We need the floor and rear wall of a bench tube heater, carrying all its mains parts. Datum: centre line, y rearwards, z from the floor's underside; mm.
- Heated chamber: M4 screws from below at x ±40, y −13.5/48.5.
- Power board: spacers at x −79.5/21.5, y 81.5/126.
- Earth studs: (48, 79) and (90, 66).
- Upper case: four pillars with M4 threads end at (±91, −43.2/103.8, 6.6), leaning 21° forward. Carrying puts up to 20 N on each.
- Feet, M4: x ±70, y −106/108.
- Rear: snap-in inlet for 2 mm sheet, cut-out 47.5×27.5 at x 58, z 24; USB plug at x −59, z 17.1; probe plug at x −42, z 14.6.
- The case leaves 204 of width from y −129 rearwards. Its rear lip hangs down to z 63, inner face at y 139.6.

Cables need tying down, and cool air must enter from below. 3,000 a year.

Earthing and mains parts call for metal, and the inlet's snaps call for 2 mm. Galvanised steel needs no paint. A turret punch with stock tools makes the flat, and one bend raises the rear panel to z 65, where it overlaps the case's lip by 2 mm.

Leaning pillars would sit badly on a flat floor. Four tabs, 13 wide and 20 long, are therefore lanced up at 21°, square to them. The screw sits 13 from the root: 20 × 13 / (13 × 2² / 6) = 30 MPa, far below the steel's tensile strength of at least 270.

Two millimetres is little thread for a foot, so the M4 holes are drawn into collars 1.7 high, which gives 3.7. Three bridges, raised 4 mm from the sheet, take cable ties without extra parts. Less the sheet's own 2 mm, the gap under them is 2 mm; a rise of 3 would leave only 1, about the thickness of a small tie. Their sides slope at 45°, so at 24 long the steel stretches by 2 × 4 × (√2 − 1) / 24 = 14% on average; at 18 long it would be 18%.

Air enters by 32 slots, 20 long and only 2.5 wide, in front of the chamber. The floor is 203.2 wide, 0.4 clear a side, so that the case locates on it.

The model, in CadQuery:

```python
"""Base. The floor, with the rear panel bent up from it.

z = 0 is the bench, 12 below the floor's underside: take 12 off each z here for the brief's.
"""

import math
import cadquery as cq

DRAFT = 1
M4_CLEAR = 4.5


def tan(degrees):
    return math.tan(math.radians(degrees))


def corners(x, y):
    return [(i * x, j * y) for j in (-1, 1) for i in (-1, 1)]


WIDTH, REAR_Y, NOSE_Y, CREASE_Y = 210, 144, -148.5, -74
FOOT_H, DECK_Z = 12, 85
SLOPE, UNDERCUT = 21, 20
WALL = 3
NOSE_Z = DECK_Z - (CREASE_Y - NOSE_Y) * tan(SLOPE)
CHIN_Y = NOSE_Y + (NOSE_Z - FOOT_H) * tan(UNDERCUT)
COLLAR_M4 = 1.7  # height of a drawn and tapped collar in sheet
BOARD_T = 1.6
POWER_AT = (-29, 107)
POWER_RISE = 10
POWER_HOLES = [(x, y) for y in (-25.5, 19) for x in (-50.5, 50.5)]
USB_X, JACK_X = -30, -13
BLOCK_Y = 17.5
BASE_T = 2
STANDOFFS = corners(40, 31)
BASE_PLAY = 0.4  # the housing's rim pilots on the base
BASE_W, BASE_Y0, BASE_Y1, BASE_H = WIDTH - 2 * (WALL + BASE_PLAY), CHIN_Y + 4, REAR_Y - 4.6, 65
LANCES, LANCE_W, LANCE_L, LANCE_HOLE = [(x, y) for y in (-55, 92) for x in (-91, 91)], 13, 20, 13  # roots of the tabs that carry the housing
TABS = [cq.Location((x, y, FOOT_H + BASE_T / 2), (1, 0, 0), SLOPE) for x, y in LANCES]
FEET = [(x, y) for y in (-106, 108) for x in (-70, 70)]
INLET_X, INLET_Z, INLET_W, INLET_H = 58, 36, 47.5, 27.5  # IEC C14 inlet with switch and fuse
JACK_Z, JACK_HOLE = FOOT_H + POWER_RISE + BOARD_T + 3, 10  # passes the grip of a 3.5 mm probe plug
USB_Z, USB_W, USB_H = FOOT_H + POWER_RISE + BOARD_T + 5.5, 14, 13  # USB-B
EARTHS, STUD_HOLE, CLINCH_HOLE = [(48, 79), (90, 66)], 4, 4.2
SLOT_L, SLOT_W, SLOT_PITCH, SLOT_COUNT = 20, 2.5, (28, 6), (4, 8)
SLOTS = [((i - 1.5) * SLOT_PITCH[0], -100 + j * SLOT_PITCH[1]) for i in range(SLOT_COUNT[0]) for j in range(SLOT_COUNT[1])]
BRIDGES, BRIDGE_L, BRIDGE_W, BRIDGE_H = [(-80, -20), (-80, 45), (92, 36)], 24, 4, 4  # a tie's gap is the rise less BASE_T

# Floor and panel, bent with an inner radius of one sheet thickness
base = (
    cq.Workplane("YZ")
    .moveTo(BASE_Y0, FOOT_H)
    .lineTo(BASE_Y1 - 2 * BASE_T, FOOT_H)
    .tangentArcPoint((2 * BASE_T, 2 * BASE_T))
    .lineTo(BASE_Y1, FOOT_H + BASE_H)
    .lineTo(BASE_Y1 - BASE_T, FOOT_H + BASE_H)
    .lineTo(BASE_Y1 - BASE_T, FOOT_H + 2 * BASE_T)
    .tangentArcPoint((-BASE_T, -BASE_T))
    .lineTo(BASE_Y0, FOOT_H + BASE_T)
    .close()
    .extrude(BASE_W / 2, both=True)
)

# the panel's edges follow the housing's draft
half, half_top = BASE_W / 2, BASE_W / 2 - BASE_H * tan(DRAFT)
bend_z = FOOT_H + 2 * BASE_T
outline = (
    cq.Workplane("XZ")
    .polyline([
        (-half, FOOT_H), (half, FOOT_H), (half, bend_z),
        (half_top, bend_z + BASE_H), (-half_top, bend_z + BASE_H), (-half, bend_z),
    ])
    .close()
    .extrude(WIDTH, both=True)
)
base = base.intersect(outline)

floor_holes = (
    cq.Workplane("XY", origin=(0, 0, FOOT_H))
    .pushPoints([(x, y + LANCE_L / 2) for x, y in LANCES])
    .rect(LANCE_W, LANCE_L)
    .pushPoints([(x, y + BLOCK_Y) for x, y in STANDOFFS])
    .circle(M4_CLEAR / 2)
    .pushPoints([(x + POWER_AT[0], y + POWER_AT[1]) for x, y in POWER_HOLES])
    .circle(CLINCH_HOLE / 2)
    .pushPoints(EARTHS)
    .circle(STUD_HOLE / 2)
    .pushPoints(SLOTS)
    .slot2D(SLOT_L, SLOT_W)
    .pushPoints(BRIDGES)
    .rect(BRIDGE_W, BRIDGE_L)
    .extrude(BASE_T)
)
base = base.cut(floor_holes)

# Tabs, lanced up square to the pillars
r, bend = BASE_T / 2, math.radians(SLOPE)
tab = (
    cq.Workplane("YZ")
    .moveTo(-r * math.sin(bend), -r * math.cos(bend))
    .threePointArc((-r * math.sin(bend / 2), -r * math.cos(bend / 2)), (0, -r))
    .lineTo(LANCE_L, -r)
    .lineTo(LANCE_L, r)
    .lineTo(0, r)
    .close()
    .extrude(LANCE_W / 2, both=True)
    .cut(cq.Workplane("XY").center(0, LANCE_HOLE).circle(M4_CLEAR / 2).extrude(BASE_T, both=True))
)
for place in TABS:
    base = base.union(cq.Workplane(obj=tab.val().moved(place)))

# Tapped collars for the feet
feet = cq.Workplane("XY", origin=(0, 0, FOOT_H)).pushPoints(FEET)
base = base.union(feet.circle((4 + BASE_T) / 2).extrude(BASE_T + COLLAR_M4))
feet = cq.Workplane("XY", origin=(0, 0, FOOT_H)).pushPoints(FEET)
base = base.cut(feet.circle(4 / 2).extrude(BASE_T + COLLAR_M4))

# Bridges for cable ties
end, top = BRIDGE_L / 2, BRIDGE_L / 2 - BRIDGE_H
for x, y in BRIDGES:
    bridge = (
        cq.Workplane("YZ", origin=(x, y, FOOT_H))
        .polyline([
            (-end, 0), (-top, BRIDGE_H), (top, BRIDGE_H), (end, 0),
            (end, BASE_T), (top, BRIDGE_H + BASE_T), (-top, BRIDGE_H + BASE_T), (-end, BASE_T),
        ])
        .close()
        .extrude(BRIDGE_W / 2, both=True)
    )
    base = base.union(bridge)

panel_holes = (
    cq.Workplane("XZ", origin=(0, BASE_Y1, 0))
    .pushPoints([(INLET_X, INLET_Z)])
    .rect(INLET_W, INLET_H)
    .pushPoints([(POWER_AT[0] + USB_X, USB_Z)])
    .rect(USB_W, USB_H)
    .pushPoints([(POWER_AT[0] + JACK_X, JACK_Z)])
    .circle(JACK_HOLE / 2)
    .extrude(BASE_T)
)
base = base.cut(panel_holes)

result = base
```
